- A recessed holder for the left tail lamps of a tractor, closing a window in the body's rear corner.
- Window: six-sided, about 343 × 92 mm, in a flat area of 3 mm ABS panel. The housing is fitted from outside.
- Lamps: three red bars in a row at 60 mm pitch, and a reversing lamp 54 mm beyond the inner bar and 11 mm lower. Each has one M10 stud, 9 mm long, with its cable through the middle. A washer and thin nut, 5.5 mm together, go on behind. A trim block with a foot of 32 × 10 mm is bonded in 38 mm beyond the outer bar.
- The lamps are up to 46 mm high. Their bases should sit at least 20 mm deep, so that less is exposed to knocks.
- Hose washing, sun and branches.
- 100 a year.

This is a shallow tray with a flat rim, which vacuum forming makes over a cheap one-sided tool. At 100 a year an injection mould would not pay. ABS also bonds to the ABS panel round it.

The rim is about 355 × 104 mm and laps the window by 6 mm all round. The adhesive lies there, and water runs over the joint.

The tray is 26 mm deep. Its walls stand at 78 degrees, so it comes off the tool freely, and the inside corners have a 12 mm radius so that the sheet doesn't thin sharply. The walls start 6 mm inside the window's edge, which leaves room to shift the housing while bonding.

The 3 mm floor leaves 6 mm of each stud for washer and nut. Four 10.5 mm holes are drilled after trimming, and then it is painted.

CAD program (CadQuery, mm):

```python
"""Left lamp housing."""

import math
import cadquery as cq

SKIN = 3
FACET_R = 12
LAMP_RIM = [(-185, -20), (-148, -58), (140, -58), (182, -22), (135, 46), (-62, 46)]  # outward and up on the tail's corner
LAMP_FLANGE = 15
LAMP_DEEP = 26
LAMP_BARS = [(x, -6) for x in (-42, 18, 78)]
REVERSING = (-96, -17)
DRAFT = 12


def tub(skin):
    """A solid tray that rises from the rim on Z = 0, its walls and top moved outward by skin."""
    inset = LAMP_FLANGE - skin / math.cos(math.radians(DRAFT))
    return (
        cq.Workplane("XY")
        .polyline(LAMP_RIM)
        .close()
        .offset2D(-inset, "intersection")
        .extrude(LAMP_DEEP + skin, taper=DRAFT)
        .edges("not <Z")
        .fillet(FACET_R + skin)
    )


# A formed tray with a flat flange.
flange = cq.Workplane("XY").polyline(LAMP_RIM).close().extrude(SKIN).edges("|Z").fillet(12)
housing = flange.union(tub(SKIN)).cut(tub(0))

rods = cq.Workplane("XY").pushPoints([REVERSING, *LAMP_BARS]).circle(10.5 / 2).extrude(50)

result = housing.cut(rods)
```
